- Carries the front and rear feet on one side of a six-legged toy, moving level round a 3 mm radius at 170 rpm.
- Datum (mm): y, z from the driven crank's pin; x from the toy's centre plane.
- Acetal crank pins, 4.3 across, x 23 to 26, at (0, 0), (−23, −9.5), (24.5, −13.5); 6 mm screw heads close them at x 26.
- This bar turns the two idle cranks.
- Two rubber treads, 3 wide about x 22.2, end radius 5.5, 6.2 high, at y −26 and 34, soles at z −32.0; grooved 1.5 pins at z −27.7.
- Between them another foot, x 19.2 to 25.2, y −7.8 to 15.8, circles 5.2 round its place.
- Inboard, the chassis ends at x 18.9; above the feet, the other foot's bar and the cranks' webs take x 19 to 23.
- Pushed sideways, the toy should lean on this leg before its skirt, whose edge is at x 43.5 and, seen from the pin, circles 3 round z −24.
- Rear foot: 50 N at worst.
- Indoors, 30 to 80% humidity; 100,000 a year.

This bar drives the idle cranks, so its eyes fit closely: 4.6 mm on 4.3 mm pins. It is moulded of PA6, which runs well on acetal but swells in room air. The eyes are set 0.8% closer to the driven one to allow for that. At 80% humidity PA6 grows about 1.2%, which leaves the two idle eyes, 47.7 mm apart, 0.19 mm too far apart; at 30% it grows about 0.3%, which leaves them 0.24 mm too close. Their play takes up 0.3 mm. Set only 0.4% closer, they would be 0.38 mm too far apart at 80%, and the legs would bind. Dry from the mould, the eyes are 0.38 mm too close, so the bars must take up moisture before they are fitted.

Struts 6 mm wide and 2.6 mm thick run from the driven eye over the idle ones down to the feet. The bar ends at x 25.8, so the screw heads leave it 0.2 mm free.

At 50 N the rear strut sees about 41 MPa beside its eye, from bending both ways. That is close to what PA6 bears in room air, and needs a test.

Each fork is 6 mm wide round its tread, with 1.45 mm holes for the pins. A 1.5 mm outrigger runs out to x 40.4, 3 mm above the soles, and meets the floor before the skirt. It is cut back to x 26.5 where the other foot circles. Small gussets tie it to the forks.

The model, in CadQuery:

```python
"""Right outer leg bar. The driven eye lies at y -4, z 31; x is from the toy's centre plane."""

import math
import cadquery as cq

SIDES = (1, -1)  # rear and front
FINE_DRAFT = 0.6  # ribs, bores and pockets that locate
AXIS_Z, DRIVE_Y = 31, -4
THROW, CRANK_ANGLE = 3, 110  # the right outer bar's pin, from the bottom toward the front
IDLERS = [(-27, 21.5), (20.5, 17.5)]  # y, z
CRANK_AXES = [(DRIVE_Y, AXIS_Z), *IDLERS]
CRANK_X = (19, 21.4, 23, 26)  # eccentric, web, pin
CRANK_PIN_D = 4.3
LEG_PLAY = 0.3
NYLON_GROWTH = 0.008  # a bar's eyes are moulded closer by this share, as it swells by 0.3 to 1.2% in room air
EYE_AXES = [(y - NYLON_GROWTH * (y - DRIVE_Y), z - NYLON_GROWTH * (z - AXIS_Z)) for y, z in CRANK_AXES]
FORK_X, TREAD_W = (19.2, 25.2), 3
BAR_T = 2
SHIN_W = 6
OUTER_EYE_D = 9.6
SOLE_Z = THROW * math.cos(math.radians(CRANK_ANGLE))  # of a bar whose eyes lie on the cranks' axes
FOOT_Y = 30
TREAD_R = 5.5
TREAD_H = 6.2
FORK_HALF, FORK_Z, FORK_R, FORK_EDGE = 4.2, (2.2, 7.6), 1.5, 0.7
FOOT_PIN_HOLE = 1.45
FOOT_PIN_Z = 4.3
BOW, BOW_Z, BOW_T, BOW_RELIEF = (40.4, 38.4), 3, 1.5, (1.3, 18)  # the outrigger's half axes


def strut(a, b, x, width):
    """A round-ended bar between two points (y, z), over the span x."""
    angle = math.degrees(math.atan2(b[1] - a[1], b[0] - a[0]))
    return (
        cq.Workplane("YZ", origin=(x[0], 0, 0))
        .center((a[0] + b[0]) / 2, (a[1] + b[1]) / 2)
        .slot2D(math.dist(a, b) + width, width, angle)
        .extrude(x[1] - x[0])
    )


def tread_slot(y):
    return (
        cq.Workplane("XY", origin=(sum(FORK_X) / 2, y, SOLE_Z))
        .rect(TREAD_W + 0.16, 2 * (TREAD_R + 0.5))
        .extrude(TREAD_H, taper=FINE_DRAFT)
    )


def fork(y):
    """Two cheeks round a tread, still without its slot; it narrows from the bar's plate."""
    outline = cq.Sketch().rect(FORK_Z[1] - FORK_Z[0], 2 * FORK_HALF).vertices().fillet(FORK_R)
    cheeks = (
        cq.Workplane("ZY", origin=(FORK_X[1], y, SOLE_Z + sum(FORK_Z) / 2))
        .placeSketch(outline)
        .extrude(FORK_X[1] - FORK_X[0], taper=FINE_DRAFT)
    )
    rounded = (
        cq.Workplane("XY", origin=(sum(FORK_X) / 2, y, SOLE_Z + FORK_Z[0] + FORK_Z[1]))
        .box(FORK_X[1] - FORK_X[0], 2 * (FORK_HALF + 1), 2 * FORK_Z[1])
        .edges("|Y")
        .fillet(FORK_EDGE)
    )
    return cheeks.intersect(rounded)


def make_right_outer_bar():
    drive, face = CRANK_AXES[0], FORK_X[1]
    eye_x = (face - BAR_T, CRANK_X[3] - 0.2)

    bow_outline = (
        cq.Workplane("XY")
        .ellipse(*BOW)
        .moveTo(face, 0)  # the middle foot passes here
        .rect(2 * BOW_RELIEF[0], 2 * BOW_RELIEF[1])
        .extrude(FORK_Z[1])
    )
    bow = (
        cq.Workplane("YZ", origin=(face, 0, SOLE_Z + BOW_Z + BOW_T / 2))
        .rect(2 * BOW[1], BOW_T)
        .extrude(BOW[0] - face + 1, taper=FINE_DRAFT)
        .intersect(bow_outline)
    )

    # above the forks
    bar = cq.Workplane("YZ", origin=(eye_x[0], 0, 0)).pushPoints(EYE_AXES).circle(OUTER_EYE_D / 2).extrude(eye_x[1] - eye_x[0])
    for idler, side in zip(IDLERS, (-1, 1)):
        bar = bar.union(strut(drive, idler, eye_x, SHIN_W))
        bar = bar.union(strut(idler, (side * FOOT_Y, SOLE_Z + FORK_Z[1] - 1.5), eye_x, SHIN_W))
    bar = bar.union(bow)

    # gussets between forks and outrigger
    gusset_h = FORK_Z[1] - BOW_Z - 0.6
    gussets = (
        cq.Workplane("YZ", origin=(face, 0, SOLE_Z + BOW_Z + 0.3 + gusset_h / 2))
        .pushPoints([(side * (FOOT_Y - 3), 0) for side in SIDES])
        .rect(1.2, gusset_h)
        .extrude(1.8)
    )
    bar = bar.union(gussets)

    for side in SIDES:
        y = side * FOOT_Y
        foot_pin = (
            cq.Workplane("YZ", origin=(FORK_X[0], y, SOLE_Z + FOOT_PIN_Z))
            .circle(FOOT_PIN_HOLE / 2)
            .extrude(face + 3 - FORK_X[0])
        )
        bar = bar.union(fork(y)).cut(tread_slot(y)).cut(foot_pin)

    # bores for the three cranks, with a lead-in at each end
    eye_r = (CRANK_PIN_D + LEG_PLAY) / 2
    bores = cq.Workplane("YZ", origin=(eye_x[0], 0, 0)).pushPoints(EYE_AXES).circle(eye_r).extrude(eye_x[1] - eye_x[0])
    return (
        bar.cut(bores)
        .edges("%CIRCLE")
        .filter(lambda e: abs(e.radius() - eye_r) < 1e-4)
        .chamfer(0.25)
    )


result = make_right_outer_bar()
```
